This part carries a lamp's whole arm and turns on top of its pole. Datum is the pole cap's top face. Below it lies a 10 mm brass bearing, 18 mm long, then a spring pack held by a snap ring of 0.8 mm wire, centred 32.6 mm down, in a groove 9.2 mm across; the pack ends at 33 mm and pulls with 78 N. A 10 mm tube, the arm, enters sideways 9.75 mm above the datum and ends 5.5 mm from the axis. Opposite it, at 7.4 mm radius, a 2 x 10 mm spring pin must stand 2 mm out of the underside as a stop. Another part of the arm sweeps past 21 mm above the datum and may sag by 0.8 mm. A flat cord, 5.6 x 2.8 mm, comes up the middle and turns into the tube on a 9 mm radius; it is looped out by hand from above, and a flush knurled plug, 17.08 mm over the knurl and 3.2 thick, then closes the top. Bending reaches 10.7 Nm. 20,000 a year, indoors.

Stem and barrel are one piece, turned from S355 bar, for the stem carries everything. At 9.96 mm outside and 6.6 mm in the bore it passes the cord and sees 10.7 Nm / 78 mm³ = 137 MPa, well under half the steel's yield. It is 34.5 mm long, 1.5 past the spring pack.

The barrel is 19 mm across and 19.5 high, which leaves 1.5 mm under the sweeping part, or 0.7 after sag. An 11 mm well from the top runs 5.5 mm past the tube's axis, so the cord can be looped out and laid back in its bend.

The 17 mm mouth takes the plug with 0.08 mm of press. It also uncovers the pin's hole, which is drilled straight through from above, clear of the stem. The side hole is 10.1 mm, a 0.05 gap a side for silver brazing. The stem's cord mouth is chamfered, and tumbling takes off the other burrs. Nickel follows, with the bearing masked.

The part in OpenSCAD (millimetres):

```openscad
// Pole swivel.

$fn = 96;

EDGE = 0.3;
FINE_EDGE = 0.2;
POLE_CAP_H = 4;
SHANK_L = 14;
// the part of the arm that sweeps over the barrel clears it by 1.5, less 0.8 of sag
BARREL_D = 19;
BARREL_H = 19.5;
LINK_HOLE = 10.1;
LINK_DRILL = 7.5;
LINK_SINK = 0.4;
// the cord is looped out of the well; WELL_END is how far that runs past the tube's axis
CORD_BORE = 6.6;
WELL_D = 11;
WELL_END = 5.5;
SWIVEL_MOUTH = 17;
MOUTH_DEPTH = 3.2;
JOURNAL_D = 9.96;
SPRING_FITTED = 11;
SEAT_H = 2;
HOOP_DEPTH = 0.8;
SNAP_WIRE = 0.8;
SNAP_GROOVE_D = 9.2;
SNAP_GROOVE_R = 0.5;
SPRING_DOWN = POLE_CAP_H + SHANK_L + SEAT_H + SPRING_FITTED;
SNAP_DOWN = SPRING_DOWN + SEAT_H - HOOP_DEPTH + SNAP_WIRE / 2;
STEM_L = SPRING_DOWN + SEAT_H + 1.5;
PIN_D = 2;
PIN_R = 7.4;

eps = 0.01;

// The room of a blind hole that runs down from the origin, with its drill point.
module drilled(d, depth) {
    point = d / 2 / tan(59);
    rotate_extrude()
        polygon([[0, eps], [d / 2, eps], [d / 2, -depth], [0, -depth - point]]);
}

// With the plug's seat in its upper end
module barrel() {
    r = BARREL_D / 2;
    mouth_r = SWIVEL_MOUTH / 2;
    rotate_extrude()
        polygon([
            [0, 0],
            [r - FINE_EDGE, 0],
            [r, FINE_EDGE],
            [r, BARREL_H - FINE_EDGE],
            [r - FINE_EDGE, BARREL_H],
            [mouth_r + EDGE, BARREL_H],
            [mouth_r, BARREL_H - EDGE],
            [mouth_r, BARREL_H - MOUTH_DEPTH],
            [0, BARREL_H - MOUTH_DEPTH]
        ]);
}

module stem() {
    r = JOURNAL_D / 2;
    rotate_extrude()
        difference() {
            polygon([
                [0, -STEM_L],
                [r - LINK_SINK, -STEM_L],
                [r, -STEM_L + LINK_SINK],
                [r, eps],
                [0, eps]
            ]);
            snap_groove();
        }
}

// Profile of the groove
module snap_groove() {
    translate([SNAP_GROOVE_D / 2 + SNAP_GROOVE_R, -SNAP_DOWN])
        circle(r = SNAP_GROOVE_R, $fn = 32);
}

// Chamfered at its lower end
module cord_bore() {
    r = CORD_BORE / 2;
    rotate_extrude()
        polygon([
            [0, -STEM_L - eps],
            [r + LINK_SINK + eps, -STEM_L - eps],
            [r, -STEM_L + LINK_SINK],
            [r, BARREL_H],
            [0, BARREL_H]
        ]);
}

// drilled through from under the plug, clear of the stem
module pin_hole() {
    translate([-PIN_R, 0, -eps])
        cylinder(d = PIN_D, h = BARREL_H + eps);
}

module well() {
    translate([0, 0, BARREL_H])
        drilled(WELL_D, BARREL_H / 2 + WELL_END);
}

module link_hole() {
    translate([BARREL_D / 2, 0, BARREL_H / 2])
        rotate([0, 90, 0])
            drilled(LINK_HOLE, LINK_DRILL);
}

difference() {
    union() {
        barrel();
        stem();
    }
    cord_bore();
    pin_hole();
    well();
    link_hole();
}
```
